Background: in a small two-seat aircraft, two cross bearers under the floor carry both seats, one below their front feet and one below their rear feet.

Requirements, with distances from the craft's centre line:
- Span between two upright 32 mm round posts of 6061 aluminium, axes at 605 mm left and right. The posts can hold each end with about 400 N·m.
- Support seat feet at 18 and 562 mm on both sides. An M8 bolt passes down through each foot, the floor sheet and the bearer.
- Carry 1.4 kN down at each of the four feet in the hardest landing, without yielding.
- The floor lies on top. Battery lids lie 55 mm below the floor's underside, and the bolts' lock nuts, 9 mm high, must fit above them.
- Make 20 a year.

The two inner feet load the middle of a 1.2 m span, so this is a beam first. On free ends the middle would see 1400 x (587 + 43) = 882 N·m. The posts take 400 of that, which leaves 482 N·m.

Rectangular 6061 tube gives a flat top for the floor and welds to the posts. It stands 40 mm high, which leaves 15 mm above the battery lids for nuts and bolt ends. The bolt holes near the middle are the weak section. With a 3 mm wall the stress there is 183 MPa, above the 170 MPa of welded and aged metal. With 4 mm it is about 152 MPa, so the tube is 30 x 40 x 4.

The four holes are 14 mm and go through both walls. They take crush sleeves, without which an M8 bolt would pull the hollow section flat. Both ends are sawn 12 mm short of the posts' axes and notched to the 32 mm posts. The notch is 21 mm wide. Beside it the side walls stand off the post, by 0.4 mm at their inner edge and 6.4 mm at their outer edge, and the weld must fill that wedge.

CAD program (CadQuery, mm):

```python
"""Seat bearer. x runs along it from the axis of one post, so the craft's centre line lies at x = 605."""

import math
import cadquery as cq

CRADLE_POST = (32, 5)
SEAT_BEARER, SEAT_BEARER_H = (30, 4), 40
RAIL_Y = 605
BEARER_SLEEVE = (14, 2)  # keeps bolts from crushing the tubes
SEAT_Y = 290
SEAT_W = 490
SEAT_FOOT = 40
SEAT_FOOT_Y = [s * SEAT_Y + t * (SEAT_W / 2 + SEAT_FOOT - 13) for s in (-1, 1) for t in (-1, 1)]

d, wall = SEAT_BEARER
saw = CRADLE_POST[0]
# How far short of its node an end is sawn: where its bore leaves the host, so that the notch has no feather edge.
set_back = round(math.sqrt((saw / 2) ** 2 - (d / 2 - wall) ** 2))

tube = (
    cq.Workplane("YZ", origin=(set_back, 0, 0))
    .rect(d, SEAT_BEARER_H)
    .rect(d - 2 * wall, SEAT_BEARER_H - 2 * wall)
    .extrude(2 * (RAIL_Y - set_back))
)

# Notches and bolt holes
notches = (
    cq.Workplane("XY")
    .pushPoints([(0, 0), (2 * RAIL_Y, 0)])
    .circle(saw / 2)
    .extrude(SEAT_BEARER_H, both=True)
)
holes = (
    cq.Workplane("XY")
    .pushPoints([(RAIL_Y + y, 0) for y in SEAT_FOOT_Y])
    .circle(BEARER_SLEEVE[0] / 2)
    .extrude(SEAT_BEARER_H, both=True)
)

result = tube.cut(notches).cut(holes)
```
